Background: a gear housing hangs in a robot's turret and turns with it. Its lid carries the drive motor and keeps the grease in.

Datum: centre of the lid's underside.

- Housing: register 380 mm, with a flat ledge from 304 mm outward.
- Motor: axis at x = −114 mm, flange 150 mm square, pilot 130 mm by 3.5 mm high, four screws M10 on 165 mm. Its face sits at z = 16 mm. Its 54 mm pinion enters with it.
- The pinion meshes with a wheel centred in the housing. Backlash is only 0.2 mm, so the motor must return to the same place after service.
- Centre: a fixed 60 mm tube passes through, sealed by a 60 × 75 × 8 lip seal.
- A cable mast stands on two M6 screws at x = ±20, y = −68 mm.
- Motor 13.8 kg, tooth force up to 760 N.
- Grease must be fillable from above.
- Yearly need: 300.

The motor's position sets the gear mesh, so accuracy decides the process. The lid is milled from 6061-T6 plate, with motor bore, seal bore and dowel seats cut in one set-up.

The rim is 379.75 mm, loose in its register. Two 8 mm dowels on a 348 mm circle do the locating. One sits in a round hole and the other in a slot pointing at it, so a small error in their spacing doesn't jam the lid. The motor register is 130.04 mm and 4 mm deep.

Below it a 64 mm opening passes the 54 mm pinion. The seal seat is 75 mm by 8 mm deep, half the 16 mm plate, over another 64 mm opening.

Seven M8 screws stand 45° apart. The eighth place lies under the motor flange and stays empty. Motor and mast screws have threads through the full plate, and an M12 × 1.5 plug at y = −110 mm is the grease filler.

The model, in CadQuery:

```python
"""Pot lid."""

import math
import cadquery as cq


def polar(d, angles):
    return [(d / 2 * math.cos(math.radians(a)), d / 2 * math.sin(math.radians(a))) for a in angles]


def circle(d, count, start=0):
    return polar(d, [start + 360 * k / count for k in range(count)])


LEAD_IN = 0.5
SPIGOT_PLAY = 0.25
LARGE_GEAR_PLAY = 0.04
DOWEL_PLAY, DOWEL_TRAVEL = 0.04, 1  # the loose seat of a dowel: its oversize, and how far a slot is drawn out toward the other dowel
MOTOR_PILOT = 130
MOTOR_AT = circle(165, 4, 45)
GEAR_MODULE = 2
WHEEL_TEETH = 89
PINION_TEETH = 25
A1_MOTOR_X = -GEAR_MODULE * (WHEEL_TEETH + PINION_TEETH) / 2
LID_D = 380
LID_T = 16
LID_FIT = LID_D - SPIGOT_PLAY
LID_HOLES = polar(348, range(-135, 136, 45))
LID_DOWELS = polar(348, (112.5, -112.5))
LID_DOWEL_D = 8
LID_SEAL_BORE = ((75, 8), (64, LID_T))
LID_MOTOR_BORE = ((MOTOR_PILOT + LARGE_GEAR_PLAY, 4), (64, LID_T))
LID_MOTOR_TAPS = [(A1_MOTOR_X + x, y) for x, y in MOTOR_AT]
LID_PLUG = (0, -110)
MAST_Y = -40
MAST_TAPS = [(-20, MAST_Y - 28), (20, MAST_Y - 28)]


def bore(steps, x=0):
    """Stepped bore from the top of the lid, each step with its lead-in."""
    points, top = [(0, 0)], 0
    for d, depth in steps:
        points += [(d / 2 + LEAD_IN, -top), (d / 2, -top - LEAD_IN), (d / 2, -depth)]
        top = depth
    points.append((0, -top))
    return (
        cq.Workplane("XZ", origin=(x, 0, LID_T))
        .polyline(points)
        .close()
        .revolve(360, (0, 0), (0, 1))
    )


lid = (
    cq.Workplane("XY")
    .circle(LID_FIT / 2)
    .extrude(LID_T)
    .cut(bore(LID_SEAL_BORE))
    .cut(bore(LID_MOTOR_BORE, A1_MOTOR_X))
)

# A reamed hole and a slot, so that the distance of the two dowels may scatter.
lid = (
    lid.faces(">Z")
    .workplane(origin=(0, 0, LID_T))
    .pushPoints(LID_DOWELS[:1])
    .hole(LID_DOWEL_D)
    .pushPoints(LID_DOWELS[1:])
    .slot2D(LID_DOWEL_D + DOWEL_PLAY + DOWEL_TRAVEL, LID_DOWEL_D + DOWEL_PLAY, 90)
    .cutThruAll()
)

# Clearance holes, and threads at their major diameter.
lid = (
    lid.faces(">Z")
    .workplane(origin=(0, 0, LID_T))
    .pushPoints(LID_HOLES)
    .hole(9)
    .pushPoints(LID_MOTOR_TAPS)
    .hole(10)
    .pushPoints([LID_PLUG])
    .hole(12)
    .pushPoints(MAST_TAPS)
    .hole(6)
)

result = lid
```
